Design the panel that closes the rear of a microscope's stand and carries its electrics. We build 2,000 a year.

Seen from behind, in mm: x from the middle, y up from the opening's foot, z outwards from the stand's rear face.
- Stand: 190 wide, open to x = ±80, with M3 threads at (±86, 6) and (±86, 154). The deck's underside is at y = 159; between x ±27 a pocket hangs down to y = 149.
- Power supply, 76 x 51 x 28, 180 g: fixing holes at (-53, 112) and (33, 112). The stand leaves 30 mm of depth there.
- Dimmer board, 86 x 34: holes at (7, 26) and (56, 26); its soldered side faces the panel.
- Snap-in mains inlet at (-54, 30): body 47.2 x 27.4, for a 3 mm wall.
- Lamp socket at (65, 122): body 15.8 across, M3 screws 13.5 to each side.
- M4 earth stud at (58, 50).
- A closed seat, 52 across, for a second lamp at (0, 73).
- About 15 W of heat must escape: 50 W drawn, less the lamp's 35 W.

Posts, pocket, ribs and lamp seat all lie along one direction, so a single die-casting in A380 forms them, and at 2,000 a year it repays its tool. It is then drilled, tapped and painted.

The middle bulges 15 mm outwards with 3 mm walls, which gives a pocket 12 mm deep. The supply stands on posts that end at z = 3. It reaches 25 mm into the stand and leaves 5 mm of the 30 free. The M3 threads in them are blind, so the supply's screws don't show outside. Two shorter posts hold the board 6 mm off the wall, clear of its solder.

The bulge's sides slope 20 degrees and release easily. Its corners are cut off, which leaves flat flange for the four fixing screws.

For the heat, the top edge between x = ±78 stops 3 mm below the deck and the pocket, and three slots of 3 x 18 mm open the back near its sides. Seven ribs behind the board add about a quarter to the surface there.

The inlet's window sits in 3 mm of wall, as its snap lugs need.

Apart from the vents, which are 3 mm wide, every hole through the panel is filled by its part or screw. A spare 5.5 mm hole would serve none of these parts and stand open to the wiring, so there is none.

The part in CadQuery (millimetres):

```python
"""Rear panel."""

from math import radians, tan

import cadquery as cq

WALL = 3
PANEL_H, PORT_AT, INLET_AT, SOCKET_AT, EARTH_AT = 15, (0, 73), (-54, 30), (65, 122), (58, 50)
PANEL_SCREWS = [(x, y) for x in (-86, 86) for y in (6, 154)]
SOCKET_SCREWS = [(-13.5, 0), (13.5, 0)]
BOARD_AT = (31.5, 26)
BOARD_Z = 6
BOARD_HOLES = [(-24.5, 0), (24.5, 0)]
SUPPLY_AT, SUPPLY_SCREWS = (-10, 112, 3), [(-43, 0), (43, 0)]  # midway between the supply's posts, at their ends
PITCH = {2: 0.4, 3: 0.5, 4: 0.7, 5: 0.8}


def at(points, origin):
    """Points moved to an origin on the panel."""
    return [(origin[0] + x, origin[1] + y) for x, y in points]


def mirrored(*points):
    """An outline from its right half."""
    return [*points, *[(-x, y) for x, y in reversed(points)]]


def pad(width, length, x, y, height, draft):
    """A rounded oblong on the panel's face, narrowing by the draft; a negative height goes down."""
    sketch = cq.Sketch().rect(width, length).vertices().fillet(1)
    return cq.Workplane("XY", origin=(x, y, PANEL_H)).placeSketch(sketch).extrude(height, taper=draft)


def bulge(wall, z):
    height, draft = PANEL_H - WALL, 20
    inset = height * tan(radians(draft))
    body = (
        cq.Workplane("XY", origin=(0, 0, z))
        .polyline(mirrored((75 - wall / 2, 2 + wall), (90 - wall, 18 + wall / 2), (90 - wall, 141 - wall / 2), (77 - wall / 2, 154 - wall)))
        .close()
        .extrude(height, taper=draft)
    )
    # the recess in the top edge widens outwards
    recess = (
        cq.Workplane("XY", origin=(0, 143 - wall - inset + 20, z + height))
        .rect(2 * (30 + wall + inset), 40)
        .extrude(-height, taper=draft)
    )
    return body.cut(recess)


def panel_casting():
    points = mirrored((92, 0), (92, 161), (78, 161), (78, 156), (28, 156), (28, 146))  # the gaps along the top are vents
    outline = cq.Sketch().polygon([*points, points[0]]).vertices().fillet(1.5)
    panel = cq.Workplane("XY").placeSketch(outline).extrude(WALL, taper=3)
    panel = panel.union(bulge(0, WALL)).cut(bulge(2, 0))

    # blind port for a second lamp
    port = (
        cq.Workplane("XZ", origin=(*PORT_AT, PANEL_H))
        .polyline([(0, -8), (22, -8), (29, 0), (32, 0), (31, 4), (0, 4)])
        .close()
        .revolve(360, (0, 0, 0), (0, 1, 0))
    )
    bore = (
        cq.Workplane("XZ", origin=(*PORT_AT, PANEL_H))
        .polyline([(0, -5), (20, -5), (25, 0), (26, 0), (28, 4), (0, 4)])
        .close()
        .revolve(360, (0, 0, 0), (0, 1, 0))
    )
    panel = panel.union(port).cut(bore)
    for angle in (0, 135, 225):
        lug = pad(9, 5, PORT_AT[0] + 31.5, PORT_AT[1], 6, 4)
        panel = panel.union(lug.rotate((*PORT_AT, 0), (*PORT_AT, 1), angle))

    for k in range(-3, 4):  # cooling ribs
        panel = panel.union(pad(3, 16, BOARD_AT[0] + 10 * k, BOARD_AT[1] - 5, 3, 6))

    for x, y in at(BOARD_HOLES, BOARD_AT):
        panel = panel.union(cq.Workplane(obj=cq.Solid.makeCone(3.2, 3.7, PANEL_H - WALL - BOARD_Z, cq.Vector(x, y, BOARD_Z))))
    for x, y in at(SUPPLY_SCREWS, SUPPLY_AT):
        z = SUPPLY_AT[2]
        panel = panel.union(cq.Workplane(obj=cq.Solid.makeCone(3.2, 3.9, PANEL_H - WALL - z, cq.Vector(x, y, z))))

    panel = panel.cut(pad(48, 28.2, *INLET_AT, -WALL, 5))
    for x, y in ((-79, 58), (-79, 128), (79, 92)):  # side vents
        panel = panel.cut(pad(3, 18, x, y, -WALL, 5))
    return panel


result = (
    panel_casting()
    .copyWorkplane(cq.Workplane("XY", origin=(0, 0, WALL)))
    .pushPoints(PANEL_SCREWS)
    .hole(3.4, PANEL_H)
    .copyWorkplane(cq.Workplane("XY", origin=(0, 0, PANEL_H)))
    .pushPoints(at(BOARD_HOLES, BOARD_AT))
    .hole(3.4, PANEL_H)
    .pushPoints(at(SOCKET_SCREWS, SOCKET_AT))
    .hole(3, WALL)
)
for place, d in ((SOCKET_AT, 16), (EARTH_AT, 4)):
    result = result.pushPoints([place]).hole(d, WALL)

# tapped from the inside
result = (
    result.copyWorkplane(cq.Workplane(cq.Plane(origin=SUPPLY_AT, xDir=(1, 0, 0), normal=(0, 0, -1))))
    .pushPoints(SUPPLY_SCREWS)
    .hole(3, 7)
    .pushPoints(SUPPLY_SCREWS)
    .hole(3 - PITCH[3], 7 + 3 * PITCH[3])
)
```
